- Closes the outer side of a small wheel gearbox and carries the wheel-side axle bearings. One shape for left and right.
- Datum: seam plane, midway between the axles; y up, z outward.
- Axles, 2 mm, pass out at (±31.5, 0). Their gears, 21 across, lie at z = 0.75 to 3.55 and may stand out below.
- Three 2 mm pins at x = −13, 0, 13, y = 8.24 reach z = 5.3. Gears on them end at z = 4.05, 3.1 and 4.05.
- The case has the outline ±44 long, y −4.8 to 22.5, with 1.8 × 2 pegs at (±24.5, 20) and 1.75 screw pilots at (±31.5, 13.5).
- M3 bolts at x = ±6 and 2.4 deck pins at x = ±20 cross the roof on the seam. The bolts' hex heads, 5.5 across flats and 2 high, lie inside under the roof and must neither turn nor drop in.
- Wheel bosses begin at z = 11.
- Radial load up to 10.6 N at an axle, 142 rpm, greased.
- Yearly need: 6,000.

The cover follows the case's outline in moulded ABS, 6.5 mm deep with 1.5 mm walls, which leaves 4.5 mm to the wheel bosses.

Each axle runs in a 2.2 mm bore, 2.8 mm long with its 0.2 mm lead-in, so 2.6 mm carries: 10.6 N / (2 × 2.6) = 2.0 MPa, low enough at this slow speed to do without a bush. The bearing bosses stop 0.15 mm from the gears and so limit their end float. The pin holes are blind and end at z = 5.6, which gives the pins 0.3 mm of play and keeps them in.

The axle gears reach 5.7 mm below the bottom wall, so two slots let them through, with at least 0.5 mm round the teeth. The slots' sides lean 3°, so the mould's core shuts off on them without a slide. The gears stay open to fluff.

One peg enters a round hole and the other a slot, so shrinkage between them can't jam the halves.

The model, in CadQuery:

```python
"""Gearbox cover."""

import math
import cadquery as cq

SIDES = (1, -1)  # the cover's two ends, +x and -x
DRAFT = 0.6
M3_HOLE = 3.2
NUT_AF = 5.5
TAPPING_HOLE = 2.4
DECK_UNDER = 47
DOWEL_Y = 20
DOWEL_D = 2.4
DOWEL_PLAY = 0.15
WHEELBASE = 63
TYRE_D = 49
AXLE_Z = TYRE_D / 2
RUNNING_BORE = 2.2  # greased
BOX_T, BOX_WALL = 13, 1.5
BOX_END, BOX_BOTTOM, BOX_SHOULDER, BOX_TOP = 44, -4.8, 17, DECK_UNDER - AXLE_Z
BOX_SKID, BOX_HUMP = 9, 27  # the bevel under each end, half the length of the raised middle
BOX_FLOOR = BOX_T / 2 - BOX_WALL
BOLT_Y = 6
BOLT_HEAD = 2
COVER_SCREWS = [(s * WHEELBASE / 2, 13.5) for s in SIDES]
PEGS = [(s * 24.5, 20) for s in SIDES]
PEG_D = 1.8
BOSS_D, CENTRE_BOSS_D = 4.4, 3.85  # the big wheels' teeth pass close by the centre pin
BOLT_RIB_W, BOLT_RIB_H, BOLT_REST_D = 1.05, 1.6, 1.4  # ribs keep each bolt from turning, and a pin keeps it from dropping in
MODULE = 0.5
SHIFT = 0.5  # plus on the small gears, minus on the big wheels, none on the axle gears
SMALL_TEETH = 10
WHEEL_TEETH = 42
AXLE_TEETH = 40
AXLE_TIP_D = MODULE * (AXLE_TEETH + 2)
BIG_W, SMALL_W, IDLER_W, IDLER_HUB = 1.4, 3.6, 2.8, 0.5
FLOAT, GEAR_GAP, TIP_ROOM = 0.15, 1.1, 0.5  # at each face of a hub, between the two big wheels, and round the teeth
PIN_L = 11.8
PIN_SEAT = 6.5
PIN_HOLE = 2.05
PIN_PLAY = 0.3
PIN_PITCH = MODULE * (SMALL_TEETH + WHEEL_TEETH) / 2
AXLE_REACH = MODULE * ((WHEEL_TEETH + AXLE_TEETH) / 2 - SHIFT)
PIN_Y = math.sqrt(AXLE_REACH ** 2 - (WHEELBASE / 2 - PIN_PITCH) ** 2)
PINS = [(k * PIN_PITCH, PIN_Y) for k in (-1, 0, 1)]
PIN_BOSSES = (BOSS_D, CENTRE_BOSS_D, BOSS_D)
AXLES = [(s * WHEELBASE / 2, 0) for s in SIDES]
FIRST_Z = -4.4
SECOND_Z = FIRST_Z + BIG_W + GEAR_GAP
IDLER_Z = FIRST_Z + BIG_W + SMALL_W + FLOAT


def facing_down(z):
    return cq.Workplane(cq.Plane(origin=(0, 0, z), xDir=(-1, 0, 0), normal=(0, 0, -1)))


def box_outline(inset):
    half = [(BOX_END - BOX_SKID, BOX_BOTTOM), (BOX_END, 0.5), (BOX_END, BOX_SHOULDER), (BOX_HUMP, BOX_SHOULDER), (BOX_HUMP, BOX_TOP)]
    points = half + [(-x, y) for x, y in half[::-1]]
    outline = cq.Wire.makePolygon([cq.Vector(x, y, 0) for x, y in points], close=True)
    if inset:
        outline = outline.offset2D(-inset, "intersection")[0]
    outline = outline.fillet2D(0.6 if inset else 1, outline.Vertices())
    return cq.Workplane(obj=outline).toPending()


def roof_notches(reach):
    """The bolts and the deck's pins pass the roof on the seam, half in each moulding. The pins fit closely only sideways."""
    return (
        cq.Workplane("XZ", origin=(0, BOX_TOP - BOX_WALL - 0.3, 0))
        .pushPoints([(s * BOLT_Y, 0) for s in SIDES])
        .circle(M3_HOLE / 2)
        .pushPoints([(s * DOWEL_Y, 0) for s in SIDES])
        .slot2D(0.6 + DOWEL_D + DOWEL_PLAY, DOWEL_D + DOWEL_PLAY)
        .extrude(-reach)
    )


def gear_slots():
    """The axle gears stand out under the cover."""
    return (
        cq.Workplane("XY")
        .pushPoints([(x, 3 - 14 / 2) for x, _ in AXLES])
        .rect(AXLE_TIP_D + 2 * TIP_ROOM + 0.4, 14)
        .extrude(BOX_FLOOR - 0.6, taper=3)
    )


def shaft_seat(x, y, face, d, end, boss_d=BOSS_D):
    """A thrust boss that stands on the floor, and the hole in it for a pin or an axle, with its lead-in."""
    axis = cq.Workplane("XZ", origin=(x, y, 0))
    boss = (
        axis.polyline([(0, face), (boss_d / 2, face), (boss_d / 2 + 0.05, BOX_FLOOR), (0, BOX_FLOOR)])
        .close()
        .revolve(360, (0, 0, 0), (0, 1, 0))
    )
    hole = (
        cq.Workplane("XZ", origin=(x, y, 0))
        .polyline([(0, face), (d / 2 + 0.2, face), (d / 2, face + 0.2), (d / 2, end), (0, end)])
        .close()
        .revolve(360, (0, 0, 0), (0, 1, 0))
    )
    return boss, hole


def box_half():
    """What case and cover share: the shell, screw bosses, corner bosses and the bolt heads' pockets."""
    roof = BOX_TOP - BOX_WALL
    half = box_outline(0).extrude(BOX_T / 2, taper=DRAFT)
    half = half.faces(">Z").edges().fillet(0.6)
    half = half.cut(box_outline(BOX_WALL).extrude(BOX_FLOOR, taper=DRAFT))
    half = half.faces("|Z").faces(">Z[-2]").edges().fillet(0.4)
    for x, y in COVER_SCREWS:
        half = half.union(
            facing_down(BOX_FLOOR)
            .moveTo(x - BOSS_D / 2, BOX_SHOULDER - 0.5)
            .lineTo(x - BOSS_D / 2, y)
            .threePointArc((x, y - BOSS_D / 2), (x + BOSS_D / 2, y))
            .lineTo(x + BOSS_D / 2, BOX_SHOULDER - 0.5)
            .close()
            .extrude(BOX_FLOOR, taper=DRAFT)
        )
    peg_boss = cq.Sketch().rect(PEG_D + 2.2, PEG_D + 2.2).vertices().fillet(1.2)
    half = half.union(
        facing_down(BOX_FLOOR).pushPoints(PEGS).placeSketch(peg_boss).extrude(BOX_FLOOR, taper=DRAFT)
    )
    for s in SIDES:
        half = half.union(
            facing_down(BOX_FLOOR)
            .pushPoints([(s * BOLT_Y + t * (NUT_AF + 0.2 + BOLT_RIB_W) / 2, roof + 0.6 - (BOLT_RIB_H + 0.6) / 2) for t in SIDES])
            .rect(BOLT_RIB_W, BOLT_RIB_H + 0.6)
            .pushPoints([(s * PIN_PITCH / 2, roof - BOLT_HEAD - 0.1 - BOLT_REST_D / 2)])
            .circle(BOLT_REST_D / 2)
            .extrude(BOX_FLOOR, taper=DRAFT)
        )
    return half.cut(roof_notches(2 * BOX_WALL))


outside, axle_gear, second = BOX_T / 2, IDLER_Z + IDLER_W + FLOAT, SECOND_Z + BIG_W + SMALL_W + FLOAT
idler = axle_gear + IDLER_HUB
seats = [shaft_seat(*centre, face, PIN_HOLE, PIN_L - PIN_SEAT + PIN_PLAY, d) for centre, face, d in zip(PINS, (idler, second, idler), PIN_BOSSES)]
seats += [shaft_seat(*centre, axle_gear, RUNNING_BORE, outside) for centre in AXLES]
cover = box_half().cut(gear_slots())
for boss, _ in seats:
    cover = cover.union(boss)
for _, hole in seats:
    cover = cover.cut(hole)
cover = cover.cut(cq.Workplane("XY").pushPoints(COVER_SCREWS).circle(TAPPING_HOLE / 2).extrude(outside))
# one round hole and one slot for the case's pegs
cover = cover.cut(
    cq.Workplane("XY")
    .pushPoints([PEGS[0]])
    .circle(PEG_D / 2 + 0.07)
    .pushPoints([PEGS[1]])
    .slot2D(0.4 + PEG_D + 0.14, PEG_D + 0.14)
    .extrude(BOX_FLOOR, taper=DRAFT)
)
cover = cover.cut(cq.Workplane("XY", origin=(0, 1, outside)).circle(1.3).extrude(-0.4))  # dimple

result = cover
```
